In the floor of a gripper's guide we need a fixed key that does two jobs: it holds the soles of both jaws outward, and it stops both jaws at each end of their travel. Datum: slot floor z 0, pinion axis in the middle, in mm.

The slot's walls are at y ±9.5. Each sole is 4.39 wide and must keep 0.03 of play between wall and key. Stop faces on the jaws arrive at x ±12. Those on the racks begin at z 0.3; the racks' toothed parts pass at z 1.7. Within 7.5 of the axis, the hard-coated aluminium floor may be cut only 1.1 deep.

The pinion, 7.4 across, rises through the middle.

A jaw may push on a stop with 205 N, and in a knock on a side with 1,000 N. The soles rub along it in grease at 20 mm/s. 3,000 a year.

The soles fix the width: 2 x (9.5 - 4.39 - 0.03) = 10.16 mm. The stops fix the length at 24 mm. Hardened steel rubs on its sides, so it is phosphor bronze, which runs well in grease and does not scuff the jaws.

It is 2.5 mm thick: 1.1 mm sits in a pocket, which takes the stop forces off the screws, and 1.4 mm stands proud, 0.3 mm under the racks' teeth. A rack's stop face overlaps the end by about 2.4 x 1.1 mm, so 205 N press with 78 MPa. A knock of 1,000 N presses the pocket's side with 1,000 / (20.4 x 0.8) = 61 MPa.

The 8 mm hole clears the pinion by 0.3 mm all round. Two countersunk M2 screws at x ±9 hold it down without standing up. The corners are rounded to 1.8 mm and the lower edge chamfered, so that it seats in a milled pocket. It is milled from flat bar.

The model, in CadQuery:

```python
"""Guide key. Its underside is on z = 0, 1.1 mm below the slot's floor."""

import cadquery as cq

LEAD_IN = 0.3  # chamfer round the lower edge
GUIDE_PLAY = 0.03
CHANNEL_W = 5.1
KEY_L, KEY_W, KEY_T, KEY_R, KEY_HOLE = 24, 2 * (CHANNEL_W - 2 * GUIDE_PLAY / 3), 2.5, 1.8, 8
KEY_SCREWS = [(-9, 0), (9, 0)]
M2_CLEAR = 2.2
M2_SINK = 4.4


key = (
    cq.Workplane("XY")
    .box(KEY_L, KEY_W, KEY_T, centered=(True, True, False))
    .edges("|Z")
    .fillet(KEY_R)
    .faces("<Z")
    .edges()
    .chamfer(LEAD_IN)
    .faces(">Z")
    .workplane(origin=(0, 0, KEY_T))
    .hole(KEY_HOLE)
    .pushPoints(KEY_SCREWS)
    .cskHole(M2_CLEAR, M2_SINK, 90)
)

result = key
```
